On the front of a 445 g soccer robot, this part keeps a golf ball ahead of the robot and takes the blow when it meets a wall at 1.5 m/s.

- Datum: floor level at the frame's front face; x across, z up.
- The frame is 50 mm wide with 2 mm corner radii, and has two M3 threads at x ±20, z 20.5, for class 8.8 screws.
- Ball: 42.7 mm, rolling on the floor. At most 12.8 mm of it may be hidden.
- Circuit boards overhang the face by 9 mm, from z 44 up, and must not touch the wall.
- The tyres' outer faces are at x ±35.3, 9 mm behind the face; cover them from the front.
- A skid plate with its screws fills the face up to z 10.
- Limits of the size class: x ±37.5, and 11.8 mm ahead of the face.
- Quantity: 300 a year.

A robot of 445 g at 1.5 m/s carries 0.50 J, and this strip should absorb as much of it as a spring can. I laser-cut it from 1.5 mm 420 stainless, fold it soft and then harden it.

It is 73 mm wide, from z 13 to 28, so it meets the ball at its equator, z 21.35. Two wings reach 11 mm forward, 2 mm beyond the boards, and hide at most 9.5 mm of the ball. The strip's ends also stand in front of the tyres.

A blow on a wing bends the strip over the frame's flat edge at x 23, a lever of 12.75 mm. At 1,200 MPa it holds 1,200 × 5.6 / 12.75 = 530 N; soft stainless would hold about 95 N. The screw beside that wing sits 3 mm inside the edge, so it pulls 530 × 12.75 / 3 = 2,250 N. An M3 screw of class 8.8 bears 2,900 N, one of class 4.8 only 1,560 N. Both wings store about 0.23 J, which is a square stop from 1 m/s. At full speed against a hard wall they take a slight set, with the boards still clear.

The bends have a 2.5 mm inside radius, and the wing tips are rounded.

CAD program (CadQuery, mm):

```python
"""Ball guide. Origin: the middle of its back, at its lower edge."""

import cadquery as cq

CLEAR_M3 = 3.4
GUIDE_W, GUIDE_Z0, GUIDE_Z1, GUIDE_T = 73, 13, 28, 1.5
GUIDE_REACH, GUIDE_BEND_R, GUIDE_TIP_R = 11, 2.5, 1.5
GUIDE_SCREW_X, GUIDE_SCREW_Z = 20, 20.5


height = GUIDE_Z1 - GUIDE_Z0


def bent_block(width, depth, radius):
    """Block from the tips towards the back, with its two back corners rounded."""
    return (
        cq.Workplane("XY", origin=(0, -GUIDE_REACH, 0))
        .box(width, depth, height, centered=(True, False, False))
        .edges("|Z and >Y")
        .fillet(radius)
    )


outside = bent_block(GUIDE_W, GUIDE_REACH, GUIDE_BEND_R + GUIDE_T)
inside = bent_block(GUIDE_W - 2 * GUIDE_T, GUIDE_REACH - GUIDE_T, GUIDE_BEND_R)
guide = outside.cut(inside).edges("|X and <Y").fillet(GUIDE_TIP_R)

screw_z = GUIDE_SCREW_Z - GUIDE_Z0
screws = (
    cq.Workplane("XZ")
    .pushPoints([(-GUIDE_SCREW_X, screw_z), (GUIDE_SCREW_X, screw_z)])
    .circle(CLEAR_M3 / 2)
    .extrude(GUIDE_T)
)

result = guide.cut(screws)
```
